Two of these plates join the sides of a small drive frame and hang it on a rocker pin. Origin: pin axis, y across, z up.

- Side plates: 8 mm steel, inner faces at y ±70, reaching z ±48. The frame is welded.
- Pin: 16 mm, through both plates, which stand 90 mm apart inside.
- A fork between them carries a round 10 mm screw head facing each plate, at z 30. The head reaches 3.8 mm past the plate's inner face. It must limit roll to 3° each way, at up to 1.5 kN sideways.
- A swivelling flange lies above at z 53.
- Cables cross above each plate at y 40 to 48; their undersides are at z 31.
- Traction pushes along the pin with up to 400 N; one plate carries up to 600 N vertically.
- Output: 600 a year. Welding time is scarce.

Welding time matters, so the plate locates itself. A 24 mm wide tab at each end enters a slot in the side plate and stops 2 mm short of its outer face. The frame then needs little jigging.

The blank is laser-cut from 8 mm S235. The 400 N push bends it across the 140 mm span with at most 400 × 140 / 4 = 14 N m. Through both holes about 56 mm of height remains, so the stress is 14,000 / (56 × 8² / 6) = 23 MPa.

The roll stop costs only a hole. At 13.2 mm it leaves 1.6 mm round the screw head, and 1.6 / 30 is 3°. A central hump up to z 45 keeps 8.4 mm of metal above that hole and stays under the flange. On both sides the top drops to z 28, below the cables.

The 16 mm pin holes are reamed in line after welding, with a small chamfer on the outer face for the pin's entry.

The model, in FreeCAD:

```python
"""Drive cross plate."""

import FreeCAD as App
import Part
from FreeCAD import Vector

PLATE_Y, PLATE_T = 70, 8  # drive side plate
TAB_W = 24
ROCKER_D = 16
ROCKER_STOP_Z = 30
ROCKER_STOP_HOLE = 13.2
FORE = Vector(1, 0, 0)


def outline(points):
    """A polygon on the YZ plane."""
    corners = [Vector(0, y, z) for y, z in points]
    return Part.Face(Part.makePolygon(corners + corners[:1]))


tab = PLATE_Y + PLATE_T - 2
half = [(PLATE_Y, -40), (PLATE_Y, -TAB_W / 2), (tab, -TAB_W / 2), (tab, TAB_W / 2), (PLATE_Y, TAB_W / 2), (PLATE_Y, 28), (28, 28), (16, 45)]
plate = outline(half + [(-y, z) for y, z in half[::-1]]).extrude(FORE * PLATE_T)
plate = plate.cut(Part.makeCylinder(ROCKER_STOP_HOLE / 2, PLATE_T, Vector(0, 0, ROCKER_STOP_Z), FORE))
plate = plate.cut(Part.makeCylinder(ROCKER_D / 2, PLATE_T, Vector(0, 0, 0), FORE))
plate = plate.cut(Part.makeCone(ROCKER_D / 2, ROCKER_D / 2 + 0.5, 0.5, Vector(PLATE_T - 0.5, 0, 0), FORE))

result = plate
Part.show(result)
```
